The handle is the grip of a slim snap-off knife and holds the steel channel that guides the blade; 500,000 are needed a year, for damp hands. With x forward from the handle's rear end and z up from the channel's inner floor, the channel is 10.8 mm wide, spans z = -0.5 to 3 with 1 mm outer corners, enters from the front, ends at x = 10.5 and has its tip at x = 134, of which at least 20 mm stays free; its sprung tang, 4 mm wide, drops 0.5 mm below its underside, with the free end at x = 38 facing forward, and an 8.5 mm wide button runs 0.3 mm above it. From behind comes a cap with an 18 mm wide flange (z = -2.5 to 3), an 11.2 mm boss, ribs 13.1 mm wide up to z = 1.2 that reach x = 10.5, and a 5 mm wide barb that sweeps 0.5 mm below z = 0, while the blade's tip at x = 142 takes 20 N sideways.

The button needs the top free, so the handle is an open trough, injection moulded in ABS. Its walls lap the channel's shoulders by 0.25 mm a side: enough to keep it down, and little enough to spring off the mould's core.

A 0.5 mm step in the floor at x = 10.5 stops the channel. A pocket 0.7 mm deep catches the tang, with 0.15 mm to spare so that it can drop in; 1.3 mm of floor remains below.

The handle is 109 mm long, which leaves 25 mm of channel free. The 20 N at the tip puts 20 x 131.5 / 98.5 = 27 N on the side wall at the mouth. The walls are 2.6 mm thick 5 mm behind the front and thicker from there to the cap's grooves, but taper to 0.8 mm at the very front, which needs a test.

Grooves 13.4 mm wide take the cap's ribs and flare at the rear to lead them in. A runway 6 mm wide lets the barb pass.

The part in CadQuery (millimetres):

```python
"""Handle. x = 0 is its rear end, and x runs rearward, against the brief's: the front is at x = -109.

TANG_X and HANDLE_END are measured rearward from the channel's tip.
"""

import math

import cadquery as cq

DRAFT = 1
PLAY = 0.1
EDGE_R = 0.5
LEAD_IN = 1
CHANNEL_L = 123.5
CHANNEL_W = 10.8
SHEET, BEND_R, INSIDE = 0.5, 0.5, 2.5
TANG_X = 96
TANG_L = 14
TANG_W = 4
SLIT_W = 0.6
CATCH_W = 6
TOP = INSIDE + SHEET
HANDLE_END, HANDLE_L, FRONT_W, REAR_W, MOUTH_W = 134, 109, 16, 18, 11.4
TIP_L, TIP_W = 5, 12.4
FLOOR, BACK_R, LAP = 2, 2, 0.25
TANG_PLAY = 0.15  # lets the channel's tang drop into its pocket
GROOVE_W, GROOVE_H, GROOVE_MOUTH = 13.4, 1.2, 2  # for the cap's ribs
BACK = -FLOOR - SHEET
SEAT_END = CHANNEL_L - HANDLE_END


def drafted(level):
    """The handle's plan extruded from z = 0 to a level, narrowing on its way."""
    # the tip's arcs run on tangentially from the sides
    drop = (FRONT_W - TIP_W) / 2
    turn = math.atan2(drop, TIP_L) - math.atan2((REAR_W - FRONT_W) / 2, HANDLE_L - TIP_L)
    bulge = math.tan(turn / 2) / 2
    mid_x = TIP_L / 2 - HANDLE_L - bulge * drop
    mid_y = (FRONT_W + TIP_W) / 4 + bulge * TIP_L
    return (
        cq.Workplane("XY")
        .moveTo(0, -REAR_W / 2)
        .lineTo(0, REAR_W / 2)
        .lineTo(TIP_L - HANDLE_L, FRONT_W / 2)
        .threePointArc((mid_x, mid_y), (-HANDLE_L, TIP_W / 2))
        .lineTo(-HANDLE_L, -TIP_W / 2)
        .threePointArc((mid_x, -mid_y), (TIP_L - HANDLE_L, -FRONT_W / 2))
        .close()
        .extrude(level, taper=DRAFT)
    )


def taper(front, rear, width, height):
    """A bar along x, on z = 0 at its front, that widens toward the rear by half the draft."""
    growth = 2 * (rear - front) * math.tan(math.radians(DRAFT / 2))
    return (
        cq.Workplane("YZ", origin=(rear, 0, height / 2))
        .rect(width + growth, height + growth)
        .extrude(front - rear, taper=DRAFT / 2)
    )


def groove_mouth(rear):
    """The flare that leads the cap's ribs into the handle's grooves, drawn on to x = rear."""
    return (
        cq.Workplane("XZ")
        .polyline([(-2 * LEAD_IN, GROOVE_H), (rear, GROOVE_H), (rear, GROOVE_MOUTH), (0, GROOVE_MOUTH)])
        .close()
        .extrude(GROOVE_W / 2, both=True)
    )


handle = drafted(BACK).union(drafted(TOP))
handle = handle.faces("<Z").edges("not >X").fillet(BACK_R)
handle = handle.faces(">Z").edges("not >X").fillet(EDGE_R)

# seat of the channel, whose edges lap its shoulders
seat = (
    cq.Workplane("YZ", origin=(SEAT_END, 0, INSIDE / 2))
    .rect(CHANNEL_W, TOP + SHEET)
    .extrude(-HANDLE_L)
    .edges("|X")
    .fillet(BEND_R + SHEET)
)
lap = (
    cq.Workplane("YZ", origin=(SEAT_END, 0, TOP / 2))
    .rect(CHANNEL_W - 2 * LAP, TOP)
    .extrude(-HANDLE_L)
)
flare = (
    cq.Workplane("YZ", origin=(SEAT_END, 0, 0))
    .polyline([(MOUTH_W / 2, TOP), (-MOUTH_W / 2, TOP), (0, 0)])
    .close()
    .extrude(-HANDLE_L)
)
handle = handle.cut(seat.union(lap).union(flare))

# pocket for the channel's tang
pocket = cq.Workplane("XY", origin=(TANG_X - TANG_PLAY - HANDLE_END, 0, -SHEET)).box(
    TANG_L + TANG_PLAY, TANG_W + 2 * SLIT_W, 2 * (SHEET + 2 * PLAY), centered=(False, True, True)
)
handle = handle.cut(pocket)

# trough for the cap
trough = cq.Workplane("YZ", origin=(0, 0, TOP / 2)).rect(MOUTH_W, TOP).extrude(SEAT_END)
runway = cq.Workplane("YZ").rect(CATCH_W, 2 * SHEET).extrude(SEAT_END)  # for its barb
handle = handle.cut(trough.union(runway))

# grooves for the cap's ribs, flared at the mouth
handle = handle.cut(taper(SEAT_END, 0, GROOVE_W, GROOVE_H))
handle = handle.cut(groove_mouth(LEAD_IN))

result = handle
```
